An air bag on a drone presses a door's lever handle down, and it needs a sole that grips the lever and can't slip off it. The bag ends in a flat round face, 104 mm across, of soft weldable PVC film. Its centre, our datum, is 68 mm from the door, and the face stands square to the door. The lever lies across it, about 20 mm thick, with its middle 60 to 80 mm off the door. It pushes back with 9 N, and 28 N at the end of its travel. Behind the face is air at up to 2.5 kPa. The sole must stay soft, since it also touches glass. We need two a year.

I draw it from 1 mm soft PVC, which grips, welds to the bag's own film and needs only a simple former. A flat flange, 104 mm across, covers the whole end face, so the lever finds grip anywhere on it.

To stop the lever sliding out, a hollow lens stands up from the flange on the door's side. Welding the flange down seals air in it, so it gives way if it lands on the lever and springs out once past. It is 22 mm thick and centred 33 mm from the datum toward the door, so it fills the space from 24 to 46 mm off the door. The nearest lever's back is at 50 mm, which leaves 4 mm.

The lens stands 29 mm high from the flange's back and is about 64 mm wide. It is cut off 3 mm above its widest line, so its walls lean inward all the way up and the film lifts off the former.

The lens sets the sheet's thickness. It has about 3500 mm² of skin over a base of 1100 mm², so 0.3 mm film thins to about 0.1 mm on its flanks, and may split when the lens is squashed on a lever. A 1 mm sheet leaves about 0.3 mm on the lens and up to 1 mm in the flange, and the model below has these two thicknesses. With only the bag's film and air behind it, the flange still yields to glass.

CAD program (FreeCAD, mm):

```python
"""Bag tip. A grippy sole for the lever, with a sealed air cushion that drops in between lever and door."""

import math

import FreeCAD as App
import Part
from FreeCAD import Vector

LIP_Z = 95
BAG_AT = (413, -478, 16)
FILM = 0.3
FOOT_SHIFT, TIP_FLANGE = 11, 52  # the sole lies toward the door
CUSHION, CUSHION_SUNK, CUSHION_OFF = (32, 11), 3, 35  # radius and half thickness of the lens
TIP_SHEET = 1  # the sheet that the tip is drawn from; it thins to FILM over the lens
SOLE_OFF = LIP_Z - BAG_AT[2] - FOOT_SHIFT


def tip_body(inset):
    center = Vector(0, SOLE_OFF - CUSHION_OFF, -CUSHION_SUNK)
    radius, half = CUSHION[0] - inset, CUSHION[1] - inset
    ellipse = Part.Ellipse(center, radius, half)
    profile = Part.Wire([
        Part.ArcOfEllipse(ellipse, -math.pi / 2, 0).toShape(),
        Part.ArcOfEllipse(ellipse, 0, math.pi / 2).toShape(),
        Part.LineSegment(center + Vector(0, half, 0), center - Vector(0, half, 0)).toShape(),
    ])
    lens = Part.Face(profile).revolve(Vector(0, 0, -CUSHION_SUNK), Vector(0, -1, 0), 180)
    body = Part.makeSolid(lens.Shells[0])
    above = Part.makeBox(2 * TIP_FLANGE, 2 * TIP_FLANGE, TIP_FLANGE, Vector(-TIP_FLANGE, -TIP_FLANGE, 0))
    return body.common(above)


outside, inside = tip_body(0), tip_body(FILM)
tip = Part.makeCylinder(TIP_FLANGE, TIP_SHEET)
tip = tip.fuse(outside).removeSplitter()
tip = tip.cut(inside).removeSplitter()

result = tip
Part.show(result)
```
